Three mirrors and one lens in a laser machine, all 20 mm across, need a retainer that a user can undo for cleaning. One design serves all four places. Each seat has an M22 x 1 internal thread. Behind a mirror there is 3.5 mm from the mirror's back to the end of its holder, and nothing may stand proud there. At the lens, the retainer stops on a shoulder 1.2 mm above the lens rim, and must press down a 1.5 mm thick O-ring of 17 mm bore lying on that rim. The beam passes through this one and needs at least 10 mm clear. Loads are only those of tightening. Plan for 60,000 a year.

One part for both jobs has to be an open ring, because the lens passes the beam. The bore is 16 mm: wide enough for the light, and still covering the O-ring's 17 mm bore by 0.5 mm all round. On the shoulder the ring squeezes the seal from 1.5 to 1.2 mm, or 20%, which holds the lens without the ring touching it.

The ring is 3.5 mm thick, flush behind a mirror, and has three and a half turns of the M22 x 1 thread. There is no room for a knurled rim or a head, so a slot 1.5 mm wide and 1 deep across the outer face takes a flat key.

It is threaded and bored on the bar in 6061, faced in soft jaws, then slotted. Black anodising keeps it from reflecting stray light.

The model, in build123d:

```python
"""Optic ring."""

import math
from build123d import *

RING_THREAD, RING_H = 22, 3.5  # M22 x 1 rings hold lens and mirrors
X, Y, Z = Vector(1, 0, 0), Vector(0, 1, 0), Vector(0, 0, 1)
CUT = Mode.SUBTRACT
MACHINE = Location()
PLANES = {"x": Plane.YZ, "y": Plane.XZ, "z": Plane.XY}
WAYS = {"x": X, "y": Y, "z": Z}


def outline(points):
    """A flat face through (u, v) or (u, v, corner radius)."""
    corners = []
    for before, p, after in zip(points[-1:] + points[:-1], points, points[1:] + points[:1]):
        here = Vector(p[0], p[1])
        if len(p) < 3 or not p[2]:
            corners.append([here])
            continue
        a, b = ((Vector(q[0], q[1]) - here).normalized() for q in (before, after))
        half = math.radians(a.get_angle(b)) / 2
        corners.append([here + a * (p[2] / math.tan(half)), here + (a + b).normalized() * (p[2] / math.sin(half) - p[2]), here + b * (p[2] / math.tan(half))])
    edges = []
    for this, following in zip(corners, corners[1:] + corners[:1]):
        if len(this) == 3:
            edges.append(Edge.make_three_point_arc(*this))
        if (following[0] - this[-1]).length > 1e-6:
            edges.append(Edge.make_line(this[-1], following[0]))
    return Face(Wire(edges))


def oblong(u0, u1, v0, v1, r=0):
    return [(u0, v0, r), (u1, v0, r), (u1, v1, r), (u0, v1, r)]


def laid(axis, level, points):
    return Pos(WAYS[axis] * level) * (PLANES[axis] * outline(points))


def prism(axis, a, b, *outlines, mode=Mode.ADD):
    """Outlines across an axis, extruded from a to b: (y, z) across x, (x, z) across y, (x, y) across z."""
    add([Solid.extrude(laid(axis, a, points), WAYS[axis] * (b - a)) for points in outlines], mode=mode)


def block(x0, x1, y0, y1, z0, z1, r=0, mode=Mode.ADD):
    prism("z", z0, z1, oblong(x0, x1, y0, y1, r), mode=mode)


def revolved(points):
    return Solid.revolve(Plane.XZ * outline(points), 360, Axis.Z)


def turned(points, place=MACHINE, mode=Mode.ADD):
    """A profile of (r, z), revolved about the z axis of place."""
    add(place * revolved(points), mode=mode)


RING_BORE, RING_SLOT = 16, (1.5, 1)

with BuildPart() as ring:
    turned(oblong(RING_BORE / 2, RING_THREAD / 2, 0, RING_H))
    block(-RING_THREAD, RING_THREAD, -RING_SLOT[0] / 2, RING_SLOT[0] / 2, RING_H - RING_SLOT[1], RING_H, mode=CUT)  # for the key

result = ring.part
```
